On a robot's camera head, leads pass through a window in the back of an upright aluminium plate. Rain must be kept out of it. Datum: the window's centre, on the plate's back face.

- Window: 40 mm wide, 34 mm high.
- Plate: 8 mm thick, with M3 threads 30 mm to the left and right of the centre.
- Plugs and leads need 20 mm of room behind the plate, and the leads leave downward.
- The part goes on last, over leads that are already plugged in, and comes off to reach the plugs.
- No load but its own weight and the odd knock. Full sun.
- 20 a year.

Because the leads are already in place, the part can't have holes to thread them through. I make it a hood: a roof, two cheeks and a back, open toward the plate and at the bottom. It slips on from behind, and water runs off past the leads.

Inside it is 43.2 mm wide and 23.6 deep, which clears the window and the plugs' 20 mm. The roof's underside is 1.6 mm above the window, and the cheeks hang 13 mm below it, so splashes have to climb.

Two ears in the plane of the plate take M3 screws, 60 mm apart, outside the cheeks where a driver reaches them.

Butted dry against the plate, the flat roof wouldn't keep all the rain out: water that creeps through the joint has just 1.6 mm to run down to the window. So I seal the hood with a 3 mm bead of neutral-cure silicone along its top edge on the plate and down the outer edges of both ears, with the bottom left open. The bead is cut to take the hood off, and laid anew when it goes back.

It is printed in ASA, which stands sunlight, with 2.4 mm walls. Printed standing on its roof, all the other walls rise straight up and need no support.

The part in FreeCAD (millimetres):

```python
"""Flash hood. Keeps the rain out of the plate's window; the leads leave it downward.

The origin is the window's centre on the plate's back face; y points up, and the hood stands out toward -z.
"""

import FreeCAD as App
import Part
from FreeCAD import Vector

SHELL_WALL = 2.4
HOOD, HOOD_TOP, HOOD_PITCH = (48, 51, 26), 21, 60
CLEAR = {3: 3.4, 4: 4.5, 5: 5.5, 6: 6.6, 8: 9}
HOOD_HOLES = [(s * HOOD_PITCH / 2, 0) for s in (-1, 1)]

wide, high, deep = HOOD
bottom = HOOD_TOP - high

hood = Part.makeBox(wide, high, deep, Vector(-wide / 2, bottom, -deep))
outer_edges = [e for e in hood.Edges if e.CenterOfMass.z < -deep + 0.01 and e.BoundBox.YLength > 1]
hood = hood.makeFillet(3, outer_edges)

ear_width = HOOD_PITCH + 10
ears = Part.makeBox(ear_width, high, SHELL_WALL, Vector(-ear_width / 2, bottom, -SHELL_WALL))  # ears; silicone seals their top and outer edges to the plate
hood = hood.fuse(ears).removeSplitter()

inside = wide - 2 * SHELL_WALL
hood = hood.cut(Part.makeBox(inside, high, deep - SHELL_WALL, Vector(-inside / 2, bottom - SHELL_WALL, SHELL_WALL - deep)))

for x, y in HOOD_HOLES:
    hood = hood.cut(Part.makeCylinder(CLEAR[3] / 2 + 0.1, SHELL_WALL + 2, Vector(x, y, -SHELL_WALL - 1)))

result = hood.removeSplitter()
Part.show(result)
```
